We need the housing of a pneumatic valve actuator, 10,000 a year. Datum: centre of the valve face, Z up, Y along the cylinder, X toward the pilot valve.

- Two 54 mm pistons, axis at Z 37.7; end covers 134 apart, four M6 each, on a 52 square centred X 2.5, Z 35.2. Cover air notches: X 29.7, Z 28.8.
- Valve: four M6 on a 50 circle, at 45°.
- Shaft on Z: O-ring in a 28 bore, then a 28.05 bush, Z 5 to 10. Above, an 18.5 bearing spigot up to Z 68.1, an O-ring, and a 22 thrust ring at Z 70.
- Pilot valve: G1/8 at Y -12, Z 33.2 (feeds both ends) and Y 12, Z 37.2 (feeds the middle). M5 at Y -12 and 0, Z 51.2; Y 0 and 12, Z 19.2.
- Top, Z 70.4: four M5 at X ±15, Y ±40.

8.4 bar, 130 Nm, splashing water. Width at most 80.

Everything but the cross holes runs along Y, so I extrude the section in 6063-T6, saw it, mill it to 134 mm, then bore and anodise it. The die also forms a 4 mm gallery at X 29.7, Z 28.8, which meets both covers' notches and saves a long drilling. It leaves 2 mm to the bore.

The first port is drilled flat, 8.8 deep, and cuts into the gallery. The second goes on through a 5 mm throat into the cylinder.

The thinnest plain wall is 5.7 mm. At 8.4 bar its hoop stress is 0.84 × 27 / 5.7 = 4 MPa, so pressure does not set the walls. The port side is 10.7 mm thick to take the 8.8 mm ports.

Below, the 28 mm bore ends at Z 10 in a 25.5 mm ledge, which stops the bush. Above, one 18.4 mm bore takes both the bearing's spigot and the O-ring, so a single tool keeps them in line. Bores that a seal enters have a 30 degree mouth.

CAD program (CadQuery, mm):

```python
"""Body."""

from math import cos, radians, sin, sqrt, tan
import cadquery as cq

M5 = (5, 0.8, 4.2)
M6 = (6, 1, 5)
G18 = (9.728, 0.907, 8.8)  # G1/8, ISO 228
THREAD_CHAMFER, DRILL_POINT = 0.3, 140
SMALL_LEAD_IN = 0.3
BODY_L, BODY_W = 134, 70.4
THICK_SIDE = 37.7  # to the port face and to the valve face
THIN_SIDE = BODY_W - THICK_SIDE
AXIS_Z = THICK_SIDE
STEP_AT, STEP_RUN, STEP_DEPTH = 22, 1, 2.2
CORNER_R, SHOULDER_R, STEP_R, STEP_ROOT_R = 10, 3, 1.5, 1
BORE_D, BORE_LEAD = 54, 0.4
GALLERY, GALLERY_D = (29.7, -8.9), 4  # carries the air of port 2 to both caps
SCREW_PITCH = 52
SECTION_MID = (THICK_SIDE - THIN_SIDE) / 2
CORNERS = ((-1, -1), (1, -1), (1, 1), (-1, 1))
CAP_SCREWS = [(SECTION_MID + i * SCREW_PITCH / 2, -SECTION_MID + j * SCREW_PITCH / 2) for i, j in CORNERS]
CAP_SCREW_DEPTHS = (15, 18)
PORT_PITCH, PORT_OFFSET, PILOT_ROWS = 24, 2, 32
PILOT_Z = BODY_W / 2
PORTS = [(s * PORT_PITCH / 2, PILOT_Z + s * PORT_OFFSET) for s in (-1, 1)]
PILOT_HOLES = [(y, PILOT_Z - s * PILOT_ROWS / 2) for s in (-1, 1) for y in (s * PORT_PITCH / 2, 0)]
PORT_DEPTHS, PILOT_DEPTHS, PORT_THROAT_D = (7.4, 8.8), (8, 9.5), 5  # ports to ISO 16030
TOP_PITCH_X, TOP_PITCH_Y = 30, 80
TOP_HOLES = [(i * TOP_PITCH_X / 2, j * TOP_PITCH_Y / 2) for i, j in CORNERS]
TOP_DEPTHS = (6, 7.3)
SPOTFACE_D, SPOTFACE_DEPTH = 25.5, 0.4
SPOTFACE_Z = BODY_W - SPOTFACE_DEPTH
FLANGE_CIRCLE, FLANGE_ANGLES, FLANGE_DEPTHS = 50, (45, 135, 225, 315), (9, 10.8)
SEAT_BORE, SEAT_TOP, LEDGE_D = 28, 10, 25.5  # for the lower seal and the bush, which stops on the ledge
GLAND_D = 18.4
GLAND_MOUTH = AXIS_Z + sqrt(BORE_D ** 2 - (GLAND_D + 2 * BORE_LEAD) ** 2) / 2 - 0.1  # its lead-in, under the cylinder's roof


def slope(angle):
    return tan(radians(angle))


def polar(radius, angle):
    return radius * cos(radians(angle)), radius * sin(radians(angle))


def rounded_outline(corners):
    """A sketch from corners (x, y, radius)."""
    points = [corner[:2] for corner in corners]
    outline = cq.Sketch().polygon(points + points[:1])
    for x, y, radius in corners:
        outline.reset().vertices(cq.selectors.NearestToPointSelector((x, y, 0))).fillet(radius)
    return outline.reset()


def turned(profile):
    """A solid of revolution about z from points (radius, z)."""
    return cq.Workplane("XZ").polyline(profile).close().revolve(360, (0, 0), (0, 1)).val()


def tapped_hole(thread, depths, point=DRILL_POINT):
    """A blind tapped hole with its chamfer, going down from z = 0."""
    (major, _, drill), (tapped, drilled) = thread, depths
    tip = drill / 2 / slope(point / 2) if point < 180 else 0
    return turned([(0, 0), (major / 2 + THREAD_CHAMFER, 0), (major / 2, -THREAD_CHAMFER), (major / 2, -tapped),
                   (drill / 2, -tapped), (drill / 2, -drilled), (0, -drilled - tip)])


def seal_lead_in(diameter, size=BORE_LEAD):
    """The 30 degree mouth of a bore that a seal or bearing passes, going down from z = 0."""
    return turned([(0, 0), (diameter / 2 + size, 0), (diameter / 2, -size / slope(30)), (0, -size / slope(30))])


def section():
    """The outline of the body about the bore's axis; it is symmetric about one diagonal."""
    shoulder = THIN_SIDE - STEP_DEPTH
    side = [(THICK_SIDE, shoulder, SHOULDER_R), (STEP_AT + STEP_RUN, shoulder, STEP_ROOT_R), (STEP_AT, THIN_SIDE, STEP_R)]
    return rounded_outline([(THICK_SIDE, -THICK_SIDE, CORNER_R), *side, (-THIN_SIDE, THIN_SIDE, CORNER_R),
                            *[(-y, -x, radius) for x, y, radius in reversed(side)]])


def placed(tool, plane, points=((0, 0),)):
    """Copies of a tool at points of a plane."""
    return cq.Workplane(plane).pushPoints(points).eachpoint(lambda loc: tool.moved(loc), True)


ends = [cq.Plane((0, s * BODY_L / 2, AXIS_Z), (1, 0, 0), (0, s, 0)) for s in (-1, 1)]
port_face = cq.Plane.named("YZ", (THICK_SIDE, 0, 0))
valve_face = cq.Plane((0, 0, 0), (1, 0, 0), (0, 0, -1))
top_face = cq.Plane.named("XY", (0, 0, BODY_W))
far_end = cq.Workplane("XZ", origin=(0, BODY_L / 2, AXIS_Z))

body = (
    far_end.placeSketch(section()).extrude(BODY_L)
    .cut(far_end.circle(BORE_D / 2).extrude(BODY_L, combine=False))
    .cut(far_end.center(*GALLERY).circle(GALLERY_D / 2).extrude(BODY_L, combine=False))
)

# ends
for end, flip in zip(ends, (1, -1)):
    body = body.cut(placed(seal_lead_in(BORE_D), end))
    body = body.cut(placed(tapped_hole(M6, CAP_SCREW_DEPTHS), end, [(x, flip * y) for x, y in CAP_SCREWS]))

# shaft seats
for diameter, top in ((SEAT_BORE, SEAT_TOP), (LEDGE_D, AXIS_Z), (GLAND_D, BODY_W)):
    body = body.cut(cq.Workplane("XY").circle(diameter / 2).extrude(top))
body = (
    body
    .cut(placed(seal_lead_in(SEAT_BORE), valve_face))
    .cut(placed(seal_lead_in(GLAND_D), valve_face, [(0, 0, -GLAND_MOUTH)]))
    .cut(cq.Workplane("XY", origin=(0, 0, SPOTFACE_Z)).circle(SPOTFACE_D / 2).extrude(SPOTFACE_DEPTH))
    .cut(placed(seal_lead_in(GLAND_D, SMALL_LEAD_IN), top_face, [(0, 0, -SPOTFACE_DEPTH)]))
)

# valve face
body = body.cut(placed(tapped_hole(M6, FLANGE_DEPTHS), valve_face,
                       [polar(FLANGE_CIRCLE / 2, angle) for angle in FLANGE_ANGLES]))

# accessory face
body = body.cut(placed(tapped_hole(M5, TOP_DEPTHS), top_face, TOP_HOLES))

# pilot valve face: port 2 cuts the gallery, port 4 opens into the middle chamber
body = (
    body
    .cut(placed(tapped_hole(M5, PILOT_DEPTHS), port_face, PILOT_HOLES))
    .cut(placed(tapped_hole(G18, PORT_DEPTHS, point=180), port_face, PORTS))
    .cut(cq.Workplane(port_face).center(*PORTS[1]).circle(PORT_THROAT_D / 2).extrude(-THICK_SIDE))
)

result = body
```
